One a year is needed of the link that joins a walking robot's left hip roll drive to its hip pitch joint, under 116 N m in roll and 150 N m in pitch. From the pitch axis and the joint's mid-plane, the thigh's fork stands 29 mm to either side; a 70 × 86 × 8 mm bearing lies 4.5 to 12.5 mm inboard, with an 87.4 mm ring of the thigh turning beside it, and a 50 × 65 × 7 mm bearing lies 21 to 28 mm outboard; the gear's cup (20 mm bore, eight M6 on 30 mm) bolts on 1.3 mm outboard, round a 12 mm shaft. The roll axis runs fore and aft 88 mm higher: its drive seats 24 mm behind the pitch axis (54 mm pilot, four M5 and two 5 mm dowels on 63 mm), a front support bolts on 27 mm ahead (two M5 36 mm apart and a 6 mm dowel midway, all 52 mm above the pitch axis) and reaches back into the same bore, and a light barrier 47 mm below, 6.5 mm outboard, needs a zero mark.

Two skew axes must keep their places under both torques, so I mill the link from one 7075 block and bore the seats in it. A bolted joint between barrel and lug would sit in the path of both loads.

The barrel is 92 mm across and 56 mm wide, which leaves 1 mm to each side of the fork. A web 8.5 mm thick crosses it and carries the gear cup on a raised boss with a 19.96 mm pilot. Its 13 mm hole clears the shaft. The inner mouth is bored to 88 mm round the thigh's ring, which leaves a wall of only 2 mm there.

A 10 mm lug rises behind to the roll axis and widens to a 37 mm radius round the drive's screws. Its 54 mm bore goes right through, so drive and front support centre in one hole. The support bolts to a flat pad with two M5 screws and a 6 mm dowel. The zero mark is a 5.5 mm hole, 10 mm deep, drilled into the web's rim, which the barrier sees as dark.

CAD program (build123d, mm):

```python
"""Left hip barrel."""

import functools
import math
from build123d import *

ROLL_DROP = 88  # hip pitch axis under the roll axis
PLAY = 0.04  # comes off the diameter of every pilot
DOWEL_SLIP = 0.03  # a dowel is pressed into one piece; its hole in the other takes the stock oversize reamer, so that a pair goes in at once
TIGHT = 0.01  # k5 and N7 on the seats of pressed bearing rings
LEAD = 0.5  # lead-in of bores, seats and spigots
PITCHES = {3: 0.5, 4: 0.7, 5: 0.8, 6: 1, 8: 1.25, 10: 1.5, 16: 1}
CLEARANCE = {3: 3.4, 4: 4.5, 5: 5.5, 6: 6.6}
COUNTERBORE = {3: 6, 4: 7.6, 5: 9.5, 6: 11}
SUNK_HEAD = 2.24  # ISO 10642: head over thread diameter
GEAR_25 = dict(od=85, width=10, pcd=75, count=12, screw=4, pitch_d=63.5, cup=21.8, boss=40, boss_t=5.3, bore=20, boss_pcd=30, boss_count=8, boss_screw=6, hub=25.1, hub_h=5.2, shaft=11, ratio=100, key=(4, 10, 1.5))
DRIVE_MOTOR_Z = 17
MOUNT_PCD, MOUNT_PILOT, MOUNT_PIN = 63, (54, 2.5), (5, 12)  # the case is centred by a ring and clocked by two dowels
OUTPUT_PIN = (6, 14)
ROLL_FACE_X, LUG_T, LUG_R, LUG_FLARE = -24, 10, 37, 16
PAD_X, PAD_Z = 27, 60  # the hip barrel's pad, to which the trunnion is screwed
TRUNNION_SCREWS, TRUNNION_PIN = [(y, 52) for y in (-18, 18)], (0, 52)
RING_BEARING = (50, 65, 7)
BARREL_R, BARREL_HALF = 46, 28
SPLINE_Z = -20.5  # cup-side face of the circular spline
WEB_Z = (SPLINE_Z + GEAR_25["cup"], 11)  # the barrel's web, which the flexspline drives
CARRIER_T = 8
CARRIER_D = 87.4
CUP_BEARING = (70, 86, 8)
THIGH_BARRIER_Y = 6.5
ZERO_MARK = (5.5, 10)
CUT = Mode.SUBTRACT
HANG = (Align.CENTER, Align.CENTER, Align.MAX)
WAYS = {"+x": (1, 0, 0), "-x": (-1, 0, 0), "+y": (0, 1, 0), "-y": (0, -1, 0), "+z": (0, 0, 1), "-z": (0, 0, -1)}
HERE = Location()
ALONG_X = Rot(0, 90, 0)
ALONG_Y = Rot(-90, 0, 0)


def polar(r, angle):
    return r * math.cos(math.radians(angle)), r * math.sin(math.radians(angle))


def circle_of(pcd, count, start=0):
    return [polar(pcd / 2, start + 360 * k / count) for k in range(count)]


def on(way, level, spots, at=HERE):
    """Places on the face at that level which looks that way. Spots are (y, z) on x faces, (x, z) on y faces and (x, y) on z faces."""
    points = [{"x": (level, u, v), "y": (u, level, v), "z": (u, v, level)}[way[1]] for u, v in spots]
    return [at * Plane(origin=point, z_dir=WAYS[way]).location for point in points]


CENTRE = [(0, 0)]


def outline(*corners):
    """A polygon; a third number rounds that corner."""
    with BuildSketch() as sketch:
        Polygon(*[corner[:2] for corner in corners], align=None)
        for corner in corners:
            if len(corner) > 2:
                fillet(sketch.vertices().sort_by_distance(corner[:2])[0], corner[2])
    return sketch.sketch


def oblong(u0, u1, v0, v1, r=0):
    return outline(*[(u, v, r) if r else (u, v) for u, v in ((u0, v0), (u1, v0), (u1, v1), (u0, v1))])


def slab(sketch, axis, start, end, mode=Mode.ADD, at=HERE):
    """Extrudes a sketch along an axis, from start to end."""
    plane = {"x": Plane.YZ.offset(start), "y": Plane.XZ.offset(-start), "z": Plane.XY.offset(start)}[axis]
    extrude(at * plane.location * sketch, amount=end - start, dir=direction(at, "+" + axis), mode=mode)


def direction(frame, way):
    return (frame * Pos(WAYS.get(way, way))).position - frame.position


def turned(*profile, mode=Mode.ADD, at=HERE):
    """Revolves a profile of (diameter, z) about z; a third number chamfers that corner."""
    with BuildSketch() as sketch:
        Polygon(*[(d / 2, z) for d, z, *_ in profile], align=None)
        for d, z, *size in profile:
            if size:
                chamfer(sketch.vertices().sort_by_distance((d / 2, z))[0], size[0])
    revolve(at * Plane.XZ.location * sketch.sketch, axis=Axis(at.position, direction(at, "+z")), mode=mode)


def holes(places, d, depth, lead=0):
    with Locations(*places):
        Cylinder(d / 2, depth, align=HANG, mode=CUT)
        if lead:
            Cone(d / 2, d / 2 + lead, lead, align=HANG, mode=CUT)


def tapped(places, m, depth, through=False):
    """Threads at their major diameter; a blind one is drilled three pitches deeper."""
    holes(places, m, depth)
    if not through:
        holes(places, m - PITCHES[m], depth + 3 * PITCHES[m])


def screw_holes(places, m, depth, counterbore=0, countersink=False):
    holes(places, CLEARANCE[m], depth, lead=(SUNK_HEAD * m - CLEARANCE[m]) / 2 if countersink else 0)
    if counterbore:
        holes(places, COUNTERBORE[m], counterbore)


MOUNT_SCREWS, MOUNT_PINS = [polar(MOUNT_PCD / 2, angle) for angle in (60, 120, 240, 300)], circle_of(MOUNT_PCD, 2)
ROLL_DRIVE = Pos(ROLL_FACE_X - DRIVE_MOTOR_Z, 0, 0) * ALONG_X


def cup_screws(gear):
    return circle_of(gear["boss_pcd"], gear["boss_count"], 180 / gear["boss_count"])


def slip(dowel):
    """The diameter of the hole that a dowel slides into."""
    return round(dowel[0] + DOWEL_SLIP, 2)


def drive_mount(drive, thickness):
    """A seat for a coaxial drive's case: the bore for its pilot ring, two dowels and four screws."""
    holes(on("-z", DRIVE_MOTOR_Z, CENTRE, drive), MOUNT_PILOT[0], thickness, LEAD)
    holes(on("-z", DRIVE_MOTOR_Z, MOUNT_PINS, drive), slip(MOUNT_PIN), MOUNT_PIN[1] / 2 + 0.5, 0.3)
    screw_holes(on("-z", DRIVE_MOTOR_Z, MOUNT_SCREWS, drive), 5, thickness)


def barrel_bores():
    """Room for the gear, the two bearing seats, and the web that the flexspline drives."""
    seat, floor = SPLINE_Z + CARRIER_T, WEB_Z[0] + 1.2
    holes(on("-y", -BARREL_HALF, CENTRE), CARRIER_D + 0.6, seat + BARREL_HALF, LEAD)
    holes(on("-y", seat, CENTRE), CUP_BEARING[1] - TIGHT, CUP_BEARING[2], 0.3)
    holes(on("-y", seat, CENTRE), CUP_BEARING[1] - 5, floor - seat)
    holes(on("+y", BARREL_HALF, CENTRE), RING_BEARING[1] - TIGHT, RING_BEARING[2], LEAD)
    holes(on("+y", BARREL_HALF, CENTRE), RING_BEARING[1] - 4, BARREL_HALF - WEB_Z[1])
    turned((0, WEB_Z[0] - 3), (GEAR_25["bore"] - PLAY, WEB_Z[0] - 3, LEAD), (GEAR_25["bore"] - PLAY, WEB_Z[0]), (GEAR_25["boss"], WEB_Z[0]), (GEAR_25["boss"], floor), (0, floor), at=ALONG_Y)
    holes(on("+y", WEB_Z[1], CENTRE), 13, BARREL_HALF)
    tapped(on("+y", WEB_Z[1], cup_screws(GEAR_25)), GEAR_25["boss_screw"], WEB_Z[1] - WEB_Z[0], through=True)


@functools.cache
def make_left_hip_barrel():
    y, z = polar(LUG_R, -LUG_FLARE)
    flank = [(BARREL_HALF, 0), (BARREL_HALF, ROLL_DROP + z - (y - BARREL_HALF) / math.tan(math.radians(LUG_FLARE)), 10), (y, ROLL_DROP + z)]
    with BuildPart() as barrel:
        turned((0, -BARREL_HALF), (2 * BARREL_R, -BARREL_HALF), (2 * BARREL_R, BARREL_HALF), (0, BARREL_HALF), at=ALONG_Y)
        slab(oblong(ROLL_FACE_X, PAD_X, 0, PAD_Z), "y", -BARREL_HALF, BARREL_HALF)
        slab(outline(*flank, *[(-y, z, *r) for y, z, *r in flank[::-1]]), "x", ROLL_FACE_X, ROLL_FACE_X + LUG_T)
        turned((0, ROLL_FACE_X), (2 * LUG_R, ROLL_FACE_X), (2 * LUG_R, ROLL_FACE_X + LUG_T), (0, ROLL_FACE_X + LUG_T), at=Pos(0, 0, ROLL_DROP) * ALONG_X)
        fillet([e for e in barrel.edges().filter_by(Axis.Y) if 30 < e.center().Z < BARREL_R and abs(e.center().X) > 20], 5.5)
        barrel_bores()
        drive_mount(Pos(0, 0, ROLL_DROP) * ROLL_DRIVE, LUG_T)
        tapped(on("+x", PAD_X, TRUNNION_SCREWS), 5, 10)
        holes(on("+x", PAD_X, [TRUNNION_PIN]), OUTPUT_PIN[0], OUTPUT_PIN[1] / 2 + 1)
        holes(on("-z", -BARREL_R, [(0, THIGH_BARRIER_Y)]), *ZERO_MARK)
    return barrel.part


result = make_left_hip_barrel()
```
